The body of an electric 150 mm butterfly vacuum valve holds disc, stem and actuator. Datum: where the bore's and stem's axes cross.

- Sits between ISO-F 160 flanges (Ø225, eight M10 on Ø200), at most 40 mm apart. It holds the front flange's 5.3 mm ring and takes a Ø153 centring ring behind.
- The disc's 5.3 mm O-ring, centred 10.8 mm ahead of the datum, swings with its free edge at R75.26; squeeze it 14%.
- Stem bushes: Ø20 above, Ø18 below, 76.5 to 91.5 mm out. Beyond them, 2.5 mm O-rings on Ø18 floors need 20% squeeze.
- Neck foot above (62 x 34) and cover below (50 x 34) seat 108 mm out, with M5 at (±24, ±10.5) and (±18, ±10). Dowels, 6 mm, at (±24, 0) take 100 N·m.
- Stem load 3.5 kN, either way.
- 1.3 x 10⁻⁵ Pa; −30 to +150 °C.
- 3,000 a year.

The upper bush and the front flange's ring compete for the same steel, and that sets the 35 mm thickness. The Ø20 bush bore passes behind a flange groove 4 mm deep, which leaves 17.5 − 4 − 10 = 3.5 mm between them.

The seat is a sphere of R74.5 about the stem's axis: 75.26 − 74.5 = 0.76 mm, or 14% of the cord. In front it ends at a 146 mm throat with a short cone that leads the ring in. Behind the axis it runs out as a cylinder, where the ring comes free. The ring touches about 11 mm ahead of the axis. The 18.3 mm stem passage reaches only 9.15 mm, so it does not cut the sealing band.

Ø22 gland bores leave 2 mm for each 2.5 mm O-ring. The flats, about 63 mm long, take the 62 mm foot.

I turn the body from 304 hollow bar, then mill, drill and tap it and polish the seat. Bare 304 needs no coating that could give off gas in vacuum.

The part in FreeCAD (millimetres):

```python
"""Body."""

import math
import FreeCAD as App
import Part
from FreeCAD import Vector


class Holes:
    """Places on a face, the face's height, diameter, depth."""

    def __init__(self, at, top, d, depth):
        self.at, self.top, self.d, self.depth = at, top, d, depth


FRONT = App.Placement(Vector(0, 0, 0), App.Rotation(Vector(1, 0, 0), 90))
TOP = App.Placement()
BOTTOM = App.Placement(Vector(0, 0, 0), App.Rotation(Vector(1, 0, 0), 180))
CENTRE = [(0, 0)]
PITCH = {2: 0.4, 2.5: 0.45, 3: 0.5, 4: 0.7, 5: 0.8, 6: 1, 8: 1.25, 16: 1.5}
CHIP_ROOM = 2  # pitches of drilled hole under a thread
DRIVE_DOWEL_D = 6
DOWEL_FIT = 0.02
LEAD_IN, BUSH_LEAD_IN = 1.4, 0.8  # a bore that takes O-rings, or a bush, is so much wider at its mouth


def polar(radius, angle):
    return radius * math.cos(math.radians(angle)), radius * math.sin(math.radians(angle))


def circle_of(d, count, start=0):
    return [polar(d / 2, start + 360 * k / count) for k in range(count)]


def grid(us, vs):
    return [(u, v) for u in us for v in vs]


BODY_D, BODY_T, MOUTH_D, FLAT = 225, 35, 150, 108
FLANGE_HOLES = Holes(circle_of(200, 8, 22.5), BODY_T / 2, 12, BODY_T)
FACE_GROOVE, FACE_GROOVE_DEPTH = (156, 171), 4  # takes the line's 5.3 flange ring
CENTRING_D, CENTRING_DEPTH = 153, 4.5
SEAT_R, THROAT_D = 74.5, 146  # a sphere about the stem, which runs out rearward as a cylinder
THROAT_FLARE = 0.4  # the disc's O-ring meets this cone at about 20 degrees as it swings in
GLAND_BORE = Holes(CENTRE, FLAT, 22, 16.5)  # the O-rings of stem and bottom cover seal here
BUSH_L = 15
UPPER_SEAT, LOWER_SEAT = [Holes(CENTRE, FLAT - GLAND_BORE.depth, d, BUSH_L) for d in (20, 18)]
STEM_PASSAGE = Holes(CENTRE, UPPER_SEAT.top - BUSH_L, 18.3, 4)  # stays behind the band that the disc's O-ring seals on
FOOT_TAPS = Holes(grid((-24, 24), (-10.5, 10.5)), FLAT, 5, 11)
FOOT_DOWELS = Holes(grid((-24, 24), [0]), FLAT, DRIVE_DOWEL_D - DOWEL_FIT, 10)  # they take the actuator's torque
CAP_TAPS = Holes(grid((-18, 18), (-10, 10)), FLAT, 5, 11)


def drill(shape, side, *sets):
    for holes in sets:
        for u, v in holes.at:
            hole = Part.makeCylinder(holes.d / 2, holes.depth, Vector(u, v, holes.top - holes.depth))
            shape = shape.cut(hole.transformed(side.toMatrix()))
    return shape


def core_of(thread):
    pitch = PITCH[thread.d]
    return Holes(thread.at, thread.top, round(thread.d - pitch, 1), thread.depth + CHIP_ROOM * pitch)


def tap(shape, side, thread):
    return drill(shape, side, thread, core_of(thread))


def chamfered_bore(shape, side, bore, wider=LEAD_IN):
    height = wider / 2 / math.tan(math.radians(30))
    mouth = Part.makeCone(bore.d / 2, (bore.d + wider) / 2, height, Vector(0, 0, bore.top - height))
    return drill(shape, side, bore).cut(mouth.transformed(side.toMatrix()))


def groove(shape, diameters, top, depth, side):
    start = Vector(0, 0, top - depth)
    ring = Part.makeCylinder(diameters[1] / 2, depth, start).cut(Part.makeCylinder(diameters[0] / 2, depth, start))
    return shape.cut(ring.transformed(side.toMatrix()))


RIM_PROFILE = [(BODY_D / 2 - 0.5, -BODY_T / 2), (BODY_D / 2, 0.5 - BODY_T / 2),
               (BODY_D / 2, BODY_T / 2 - 0.5), (BODY_D / 2 - 0.5, BODY_T / 2)]
MOUTH_PROFILE = [(THROAT_D / 2, -math.sqrt(SEAT_R**2 - THROAT_D**2 / 4)), (THROAT_D / 2 + THROAT_FLARE, 0.5 - BODY_T / 2), (MOUTH_D / 2, -BODY_T / 2)]
CENTRING_FLOOR = BODY_T / 2 - CENTRING_DEPTH
CENTRING_PROFILE = [(CENTRING_D / 2 + 0.3, BODY_T / 2), (CENTRING_D / 2, BODY_T / 2 - 0.3), (CENTRING_D / 2, CENTRING_FLOOR),
                    (SEAT_R + 0.5, CENTRING_FLOOR), (SEAT_R, CENTRING_FLOOR - 0.5), (SEAT_R, 0)]

points = [Vector(x, y, 0) for x, y in MOUTH_PROFILE + RIM_PROFILE + CENTRING_PROFILE]
seat_angle = math.degrees(math.acos(THROAT_D / 2 / SEAT_R))
seat_arc = Part.Arc(points[-1], Vector(*polar(SEAT_R, -seat_angle / 2), 0), points[0]).toShape()
profile = Part.Face(Part.Wire(Part.makePolygon(points).Edges + [seat_arc]))

body = profile.revolve(Vector(0, 0, 0), Vector(0, 1, 0), 360)
body = body.common(Part.makeBox(2 * BODY_D, 2 * BODY_T, 2 * FLAT, Vector(-BODY_D, -BODY_T, -FLAT)))
body = groove(body, FACE_GROOVE, BODY_T / 2, FACE_GROOVE_DEPTH, FRONT)
body = drill(body, FRONT, FLANGE_HOLES)
body = drill(body, TOP, Holes(CENTRE, FLAT, LOWER_SEAT.d, 2 * FLAT), STEM_PASSAGE, FOOT_DOWELS)
for side, seat, taps in ((TOP, UPPER_SEAT, FOOT_TAPS), (BOTTOM, LOWER_SEAT, CAP_TAPS)):
    body = chamfered_bore(body, side, GLAND_BORE)
    body = chamfered_bore(body, side, seat, BUSH_LEAD_IN)
    body = tap(body, side, taps)

result = body.removeSplitter()
Part.show(result)
```
